We need a cover for the bay that holds a fuel cell stack's voltage monitor. It must keep out road spray to IP67, come off with hand tools, and hold 0.2 bar from inside if a cell seal fails.

Sizes are in mm from the middle of the bay's face. The opening is 438 x 142 in a rim of 452 x 156. A 2 mm cord seal lies in a groove 2.6 wide and 1.5 deep, on a line of 445 x 149. The case has 18 M4 threads outside the cord: six along each long side, 72 apart and 81.5 from the middle, and three at each end, 55 apart and 229.5 from the middle.

The circuit board lies 10.4 below the face. The cover carries a magnet, 12 across and 10 long, at 187 along and 42 up, with its end 15 to 20 from the board. Sensing wires need 10 of free height beyond the face. Build rate: 1,000 a year.

A flat sheet would put the magnet's end 0.4 mm from the board and leave the wires no room. The cover is therefore a pan 18 mm high, drawn in one piece from 1.52 mm 5052 sheet, with no corner seams to leak. Inside it is 16.5 mm deep, which holds the magnet 16.9 mm from the board.

The flange has to lie flat on the cord. The pan's wall stands 8 mm in from the rim, and its root radius is only 3 mm outside. The flat therefore starts 221.0 mm from the middle, just inside the groove's edge at 221.2.

The screws sit in ears of 5.5 mm radius outside the cord, so their holes need no seals and the flange stays narrow between them. The wall stiffens it over the 72 mm from screw to screw. At 0.2 bar the load is 0.02 MPa x 445 x 149 mm = 1.3 kN, or 74 N a screw.

The model, in CadQuery:

```python
"""Monitor cover."""

import math
import cadquery as cq

CLEARANCE = {3: 3.2, 4: 4.5, 5: 5.5, 6: 6.6, 8: 9, 10: 10.5}
BAY_L = 452
BAY_H = 156
BAY_R = 14
COVER_T, COVER_DEPTH, COVER_FLANGE, COVER_CORNER, COVER_EDGE, COVER_ROOT = 1.52, 18, 8, 11, 9, 3
EAR_R = 5.5
EAR_OUT = 3.5
COVER_SCREWS = [((k - 2.5) * 72, s * (BAY_H / 2 + EAR_OUT)) for s in (-1, 1) for k in range(6)]
COVER_SCREWS += [(s * (BAY_L / 2 + EAR_OUT), k * 55) for s in (-1, 1) for k in (-1, 0, 1)]


def eared_flange(length, height, screws, ear):
    """The outline of a side bay and of its cover."""
    # root arc: tangent to the straight side and to the ear
    reach = ear + COVER_ROOT
    rise = EAR_OUT - COVER_ROOT
    run = math.sqrt(reach**2 - rise**2)
    touch_x, touch_y = run * ear / reach, EAR_OUT - rise * ear / reach
    middle = (math.atan2(rise, run) - math.pi / 2) / 2
    mid_x = run - COVER_ROOT * math.cos(middle)
    mid_y = COVER_ROOT + COVER_ROOT * math.sin(middle)
    bend = BAY_R * (1 - math.sqrt(0.5))

    flange = cq.Workplane("XY").moveTo(-length / 2 + BAY_R, -height / 2)
    # the four sides, counterclockwise from the bottom one
    for c, s in ((1, 0), (0, 1), (-1, 0), (0, -1)):
        half, side = (length / 2, height / 2) if c else (height / 2, length / 2)

        def at(along, out):
            return (along * c + (side + out) * s, along * s - (side + out) * c)

        for p in sorted(u * c + v * s for u, v in screws if u * s - v * c > side):
            flange = (
                flange.lineTo(*at(p - run, 0))
                .threePointArc(at(p - mid_x, mid_y), at(p - touch_x, touch_y))
                .threePointArc(at(p, EAR_OUT + ear), at(p + touch_x, touch_y))
                .threePointArc(at(p + mid_x, mid_y), at(p + run, 0))
            )
        flange = flange.lineTo(*at(half - BAY_R, 0)).threePointArc(at(half - bend, -bend), at(half, -BAY_R))
    return flange.close()


def pan_form(length, height, depth, inset):
    """One face of a drawn cover, as a solid: the outer face, or the inner one for an inset of one thickness."""
    top = COVER_T - inset
    pan = (
        cq.Workplane("XY")
        .rect(length - 2 * (COVER_FLANGE + inset), height - 2 * (COVER_FLANGE + inset))
        .extrude(depth - inset)
        .edges("|Z")
        .fillet(COVER_CORNER - inset)
    )
    root = cq.selectors.BoxSelector(
        (-length / 2, -height / 2, top - 0.5), (length / 2, height / 2, top + 0.5), boundingbox=True
    )
    return (
        cq.Workplane("XY", origin=(0, 0, top - 2 * COVER_T))
        .box(length + 4 * COVER_FLANGE, height + 4 * COVER_FLANGE, 2 * COVER_T, centered=(True, True, False))
        .union(pan)
        .edges(root)
        .fillet(COVER_ROOT + inset)
        .faces(">Z")
        .edges()
        .fillet(COVER_EDGE - inset)
    )


length = BAY_L
height = BAY_H
depth = COVER_DEPTH
screws = COVER_SCREWS
ear = EAR_R

holes = cq.Workplane("XY").pushPoints(screws).circle(CLEARANCE[4] / 2).extrude(depth + 1)

result = (
    eared_flange(length, height, screws, ear)
    .extrude(depth + 1)
    .cut(holes)
    .intersect(pan_form(length, height, depth, 0))
    .cut(pan_form(length, height, depth, COVER_T))
)
```
